This deck turns about a vertical axis in a tabletop robot and carries both drives and the nodding body. Origin: that axis; heights from the table, mm.

- Bearing, outside 32, at 49.5 to 56.5.
- Four turntable posts, 6.2 across, tops at 30, radius 56, at 70, 150, 240, 320°; they are met blind.
- NEMA 17 stepper, 40 out at 108°, face at 58, shaft down.
- Gearmotor below, shaft at (46, 32.5), face at 53, M3 screws (33, 39.5), (59, 39.5). Worm bracket at 61: screws (30, 32.5), (62, 32.5), (46, 50.5).
- Two shaft supports at 55.2, x = ±66: screws y = ±15, 2.85 dowels y = ±7.
- Worm wheel, 52.5 across, 10 wide, centre (46, 0, 67).
- Home sensor at 60, screws (±9.5, -29.5); angle sensor at 57.4, screws (29.5, ±14).
- Circuit board at 59, centre (0, -57.5), holes 63 x 32.
- Fork that turns the slip ring's rotor, at 57.5: arm 8 wide toward -x, screw (-23, 0).
- Fixed gear below, 65.6 across, top at 48.5; its vanes, at radius 29.5, reach up to 52.3.
- Leads: supply, 3 thick, gripped at (0, -22, 76); loop to the body, 4.5 thick, gripped at (23.5, -32.5, 79.5); those of gearmotor and speaker come up at (44, -55).

A fixed bowl leaves 90 radius. Loads: 120 N worm thrust, 110 N per support. 20,000 yearly.

Everything here needs its own height, so a moulded plate with bosses replaces a sheet and a bag of spacers. PA6-GF30 keeps the worm and wheel at their distance under load.

The plate is 177 mm across and 2.2 mm thick, stiffened by radial ribs and a rim 4.5 mm deep. The central seat has eight crush ribs and a lip over the bearing.

Four hollow wells reach down to the turntable's posts. Each ends in a socket 5 mm deep with a 1 mm funnel, so the deck finds its place before it is screwed down. Raised seats set the stepper at 58 mm, and its screw heads sit in pockets from below.

Each shaft support gets one round dowel hole and one slot 0.8 mm longer, which accepts the scatter of both mouldings. A 12 mm wide window lets the worm wheel dip through, with 1 mm free on each side.

CAD program (CadQuery, mm):

```python
"""Deck."""

import math
import cadquery as cq

wall, rib_t, draft = 2.2, 1.4, 0.6
boss_d, pilot_d, clear_d, well_d = 6.2, 2.3, 3.3, 6.8  # for 2.9 mm screws
small_boss_d = 4.6
small_pilot_d = 1.75
crush_rib_r = 0.45  # a seat has its bearing's size, and ribs that still grip when it is moulded at its loosest
top_bearing, top_bearing_z = (20, 32, 7), 49.5  # 6804
deck_socket = 5
gear_module = 0.8
gear_teeth = 80
pinion_teeth = 20
vane_r = 29.5
deck_r = 88.5
deck_z = 53
fork_z = 57.5
fork_w = 8
fork_screw = (-23, 0)
deck_screw_r, deck_angles, deck_post_z = 56, (70, 150, 240, 320), 30
stepper_angle = 108
stepper_z = 58
stepper_pitch = 31
stepper_pilot_d = 22
worm_x = 46
worm_module = 1.25
worm_pitch_d = 15
wheel_teeth = 40
wheel_w = 10
motor_offset = 7
motor_screws = 26
bracket_z = 61
bracket_feet = [(-16, 0), (16, 0), (0, 18)]
bow_bearing_x = 63.5
support_screw = (2.5, 15)
support_peg = (2.5, 7)
dowel_d = 3
dowel_slot = 0.8
leg_x = 57
sleeve_end = -8
magnet = (8, 12, 3)
bow_sensor_z = 57.4
bow_sensor_chip = 2
bow_sensor_screw_y = 14
home_screw_x = 9.5
home_z = 60
lead_hole = (44, -55)
supply_d = 3
supply_fork = (0, -22, 76)
loop_d = 4.5
loop_fork = (23.5, -32.5, 79.5)
loop_heading = 45
drive_at = (0, -57.5)
drive_z = 59
drive_holes = [(x, y) for x in (-31.5, 31.5) for y in (-16, 16)]


def polar(r, angle):
    return r * math.cos(math.radians(angle)), r * math.sin(math.radians(angle))


def ring_of(r, count, first=0):
    return [polar(r, first + 360 * k / count) for k in range(count)]


def pair(x, y):
    return [(-x, y), (x, y)]


def corners(x, y):
    return pair(x, -y) + pair(x, y)


def moved(spots, by):
    return [(x + by[0], y + by[1]) for x, y in spots]


slope = math.tan(math.radians(draft))
deck_top_z = deck_z + wall
deck_screws = [polar(deck_screw_r, angle) for angle in deck_angles]
gear_centres = gear_module * (gear_teeth + pinion_teeth) / 2
pinion_at = polar(gear_centres, stepper_angle)
stepper_place = cq.Location((*pinion_at, stepper_z), (0, 0, stepper_angle))
stepper_holes = corners(stepper_pitch / 2, stepper_pitch / 2)
stepper_screws = [(stepper_place * cq.Location((*hole, 0))).toTuple()[0][:2] for hole in stepper_holes]
worm_at = (worm_x, (worm_pitch_d + worm_module * wheel_teeth) / 2)
wheel_tip_r = worm_module * (wheel_teeth / 2 + 1)
gearmotor_screws = moved(pair(motor_screws / 2, motor_offset), worm_at)
bracket_screws = moved(bracket_feet, worm_at)
support_screws = corners(bow_bearing_x + support_screw[0], support_screw[1])
sleeve_tip = sleeve_end - magnet[2]
bow_sensor_x = worm_x - wheel_w / 2 + (sleeve_end + sleeve_tip) / 2 - bow_sensor_chip
bow_sensor_screws = [(bow_sensor_x, y) for y in (-bow_sensor_screw_y, bow_sensor_screw_y)]
home_screws = pair(home_screw_x, -vane_r)


def turn(points):
    """Revolves a half section of (r, z) points about the Z axis."""
    return cq.Workplane("XZ").polyline(points).close().revolve(360, (0, 0, 0), (0, 1, 0))


def cones(spots, root_r, tip_r, root, tip):
    way = 1 if tip > root else -1
    cone = cq.Solid.makeCone(root_r, tip_r, abs(tip - root), cq.Vector(0, 0, root), cq.Vector(0, 0, way))
    return cq.Workplane("XY").pushPoints(spots).eachpoint(lambda place: cone.moved(place))


def boss(spots, d, root, tip):
    """Drafted round posts, d across at their tips. Subtracted, they are cored wells."""
    return cones(spots, d / 2 + abs(tip - root) * slope, d / 2, root, tip)


def bore(spots, d, start, end):
    """Straight holes."""
    return cq.Workplane("XY", origin=(0, 0, start)).pushPoints(spots).circle(d / 2).extrude(end - start)


def cored(spots, d, mouth, end):
    """Deep holes of that mean size, drafted toward the mouth where the core pin leaves."""
    return boss(spots, d - abs(end - mouth) * slope, mouth, end)


def cable_grip(at, heading, d, root):
    """Two round posts, between which a lead is pinched and bends without an edge, on a web that it lies on."""
    x, y, z = at
    post = 3.6
    posts = boss(moved(ring_of((d + post - 0.4) / 2, 2, heading + 90), (x, y)), post, root, z + d / 2 + 1.2)
    return posts.union(pad((x, y), (2, d + post), root, z - d / 2, heading))


def pad(spot, size, root, tip, angle=0):
    """A drafted block, of that size at its root."""
    way = 1 if tip > root else -1
    return (
        cq.Workplane(cq.Plane(origin=(0, 0, root), xDir=(1, 0, 0), normal=(0, 0, way)))
        .rect(*size)
        .extrude(abs(tip - root), taper=draft)
        .rotate((0, 0, 0), (0, 0, 1), angle)
        .translate((*spot, 0))
    )


def spoke(angle, inner, outer, root, tip):
    """A radial rib."""
    return pad(polar((inner + outer) / 2, angle), (outer - inner, rib_t), root, tip, angle)


def crush_ribs(spots, root, tip):
    """Round ribs along a seat, each with a lead-in at its tip."""
    way = 1 if tip > root else -1
    ribs = bore(spots, 2 * crush_rib_r, root, tip - way)
    return ribs.union(cones(spots, crush_rib_r, crush_rib_r - 0.2, tip - way, tip))


def crush(d):
    """How far a rib stands out of a seat of that size."""
    return 0.1 if d < 40 else 0.15


def in_bore(d, count):
    return ring_of(d / 2 - crush(d) + crush_rib_r, count, 180 / count)


def funnel(d, mouth, lead):
    """The lead-in of a bore that runs on upward. It ends 0.3 inside the bore's wall, so that no step is left."""
    return turn([(0, mouth), (d / 2 + lead, mouth), (d / 2 - 0.3, mouth + lead + 0.3), (0, mouth + lead + 0.3)])


def window(spot, size, r):
    return (
        cq.Workplane("XY", origin=(*spot, deck_z))
        .rect(*size)
        .extrude(wall)
        .edges("|Z")
        .fillet(r)
    )


seat, lip_z, rib_z = top_bearing[1] / 2, top_bearing_z + top_bearing[2], deck_z - 4.5  # outside of a 6804 bearing
deck = turn([(seat + 2, deck_top_z), (deck_r, deck_top_z), (deck_r, deck_z), (deck_r - 0.05, rib_z), (deck_r - 1.8, rib_z), (deck_r - 1.9, deck_z), (seat + 2, deck_z)])
deck = deck.union(turn([(seat - 2, lip_z), (seat, lip_z), (seat, top_bearing_z + 0.5), (seat + 0.5, top_bearing_z), (seat + 2.35, top_bearing_z), (seat + 2.45, deck_z + 1), (seat + 2.35, lip_z + 2), (seat - 2, lip_z + 2)]))
deck = deck.union(crush_ribs(in_bore(top_bearing[1], 8), lip_z, top_bearing_z + 0.6))
for angle in [*deck_angles, 88, 132, 180, 210, 270, 300]:
    deck = deck.union(spoke(angle, 36, deck_r - 1, deck_z, rib_z))
deck = deck.union(spoke(0, leg_x - 1, deck_r - 1, deck_z, rib_z))

# a notch that clocks the rotor's fork, and the post for its screw
deck = deck.cut(cq.Workplane("XY", origin=(-seat, 0, fork_z)).rect(8, fork_w + 0.2).extrude(lip_z + 3 - fork_z))
deck = deck.union(boss([fork_screw], small_boss_d, deck_top_z, fork_z))

# the stepper's seat: its screws' heads are sunk, clear of the vanes
deck = (
    deck.union(boss(stepper_screws, 9.4, deck_top_z, stepper_z))
    .union(boss([pinion_at], stepper_pilot_d + 3.6, deck_top_z, stepper_z))
    .cut(bore(stepper_screws, 6, deck_z, stepper_z - wall))
    .cut(bore(stepper_screws, 3.4, deck_z, stepper_z))
)

# wells that reach down to the turntable's posts, and end in sockets with a lead-in
mouth = deck_post_z - deck_socket
deck = (
    deck.union(boss(deck_screws, well_d + 3.4, deck_z, mouth))
    .cut(boss(deck_screws, well_d, deck_top_z, deck_post_z + 2))
    .cut(boss(deck_screws, boss_d + 0.3, mouth, deck_post_z))
)
for spot in deck_screws:
    deck = deck.cut(funnel(boss_d + 0.4, mouth, 1).translate((*spot, 0)))
deck = deck.cut(bore(deck_screws, clear_d, deck_post_z, deck_post_z + 2))

deck = (
    deck.union(boss(support_screws, boss_d, deck_z, deck_z - 7))
    .cut(cored(support_screws, pilot_d, deck_top_z, deck_z - 7))
    .union(boss(bracket_screws, boss_d, deck_top_z, bracket_z))
    .cut(cored(bracket_screws, pilot_d, bracket_z, deck_z))
    .union(boss(home_screws, small_boss_d, deck_top_z, home_z))
    .union(boss(moved(drive_holes, drive_at), small_boss_d, deck_top_z, drive_z))
    .union(boss(bow_sensor_screws, small_boss_d, deck_top_z, bow_sensor_z))
    .cut(bore([*home_screws, *bow_sensor_screws, fork_screw, *moved(drive_holes, drive_at)], small_pilot_d, deck_z, home_z))
    .union(cable_grip(supply_fork, 90, supply_d, deck_top_z))
    .union(cable_grip(loop_fork, loop_heading, loop_d, deck_top_z))
)

# pilots of the motors, a hole and a slot for the dowels of each support, and the way for the bow motor's leads
dowel_x, dowel_y = bow_bearing_x + support_peg[0], support_peg[1]
dowel_slots = (
    cq.Workplane("XY", origin=(0, 0, deck_z))
    .pushPoints(pair(dowel_x, -dowel_y))
    .slot2D(dowel_slot + dowel_d, dowel_d, 90)
    .extrude(wall)
)
deck = (
    deck.cut(bore([pinion_at], stepper_pilot_d + 0.1, deck_z, stepper_z))
    .cut(bore([worm_at], 14.6, deck_z, deck_top_z))
    .cut(bore(gearmotor_screws, 3.4, deck_z, deck_top_z))
    .cut(bore(pair(dowel_x, dowel_y), dowel_d, deck_z, deck_top_z))
    .cut(dowel_slots)
    .cut(bore([lead_hole], 10, deck_z, deck_top_z))
)

# windows for the worm wheel and the home sensor
deck = deck.cut(window((worm_x, -0.5), (wheel_w + 2, 2 * wheel_tip_r + 3), 1.5))
deck = deck.cut(window((0, -vane_r), (6.5, 9.5), 0.8))

result = deck
```
